In each head of a wafer polisher this part closes the pressure plate's cooling channels and takes the load from a tilting joint. Heights are from the plate's top.

- The wafer's face is at −38.7 mm. Friction there, up to 0.35 × 834 = 292 N, must not tip the head, which tilts 1° each way.
- Joint: a PTFE-coated shell, hollowed to a 60.04 mm radius about the wafer's face. Its brim is 112 mm across, underside at 7.8 mm. Water at 2 bar crosses it in two 5 mm holes, 10 mm off the axis.
- Hub at 22 mm: register 121.85 mm, 3 mm deep; four M12 screws on a 144 mm circle.
- Plate: eight M6 screws from below, on a 314 mm circle. An O-ring 280 mm across encloses the channels.
- Heads stand 382 mm apart, centre to centre.
- Slurry of pH 11 wets it.
- 160 a year.

If the joint's centre lay above the wafer, friction would have a lever to tip the head. So the cover carries a slice of a sphere, a dome of 60 mm radius whose centre is in the wafer's face.

The dome stands in a well 122 mm across, which also centres the hub. The well's floor is 5.8 mm thick and lies 2 mm below the shell's brim. At 1° of tilt the brim's edge drops by 56 × 0.0175 = 1 mm, so it stays clear.

Two 6 mm bores lead the water through the dome. Round each mouth an O-ring seat, 2.2 mm deep, is cut square to the sphere, so that the ring is squeezed evenly.

The M12 threads stop 7 mm above the underside, because water lies below them. At 372 mm across, neighbouring heads keep 10 mm apart.

Stainless steel 304 bears water and slurry. The disc is turned; dome and seats are milled in five axes.

The model, in CadQuery:

```python
"""Water cover."""

import math
import cadquery as cq

PAD = 1185
WAFER_T = 0.675
CARRIER_T = 22
CUSHION_T = 1
FACE = PAD + WAFER_T + CARRIER_T + CUSHION_T  # the pressure plate's working face
PLATE_T = 15
COVER_D = 372
COVER_T = 22
WATER_X = 10
WATER_D = 6
PLATE_BOLT_R = 157
PLATE_THREAD = 14
HUB_THREAD = 15
HUB_BOLT_R = 72
DOME_R = 60
DOME_FILLET = 6
WELL_D = 122
WELL_FLOOR = 44.5
PORT_SEAL_D = 10
PORT_CORD = 2.5
DOME_GLAND = 2.2

zero = FACE + PLATE_T
centre = PAD - zero  # height of the dome's centre

# Half section of the dome, from the well's floor to its top
dome_base_r = math.sqrt(DOME_R**2 - WELL_FLOOR**2)
mid_angle = (math.asin(WELL_FLOOR / DOME_R) + math.pi / 2) / 2
dome = (
    cq.Workplane("XZ", origin=(0, 0, centre))
    .moveTo(0, WELL_FLOOR)
    .lineTo(dome_base_r, WELL_FLOOR)
    .threePointArc(
        (DOME_R * math.cos(mid_angle), DOME_R * math.sin(mid_angle)),
        (0, DOME_R),
    )
    .close()
    .revolve(360, (0, 0, 0), (0, 1, 0))
)

cover = (
    cq.Workplane("XY")
    .circle(COVER_D / 2)
    .extrude(COVER_T)
    .edges("%CIRCLE")
    .chamfer(1.5)
    .faces(">Z")
    .workplane(origin=(0, 0, COVER_T))
    .hole(WELL_D, COVER_T - (WELL_FLOOR + centre))
    .union(dome)
)

# The dome's foot is the smallest circle
cover = cover.edges(cq.selectors.RadiusNthSelector(0)).fillet(DOME_FILLET)

# Seal glands, square to the dome
for x in (WATER_X, -WATER_X):
    height = math.sqrt(DOME_R**2 - x**2)
    port = cq.Plane(origin=(x, 0, centre + height), xDir=(0, 1, 0), normal=(x, 0, height))
    cover = cover.cut(
        cq.Workplane(port)
        .circle(PORT_SEAL_D / 2 + PORT_CORD)
        .extrude(DOME_GLAND, both=True)
    )

water_bores = (
    cq.Workplane("XY")
    .pushPoints([(WATER_X, 0), (-WATER_X, 0)])
    .circle(WATER_D / 2)
    .extrude(COVER_T)
)
plate_screws = (
    cq.Workplane("XY")
    .polarArray(PLATE_BOLT_R, 22.5, 360, 8)
    .circle(6 / 2)
    .extrude(PLATE_THREAD)
)
hub_screws = (
    cq.Workplane("XY", origin=(0, 0, COVER_T))
    .polarArray(HUB_BOLT_R, 45, 360, 4)
    .circle(12 / 2)
    .extrude(-HUB_THREAD)
)

result = cover.cut(water_bores).cut(plate_screws).cut(hub_screws)
```
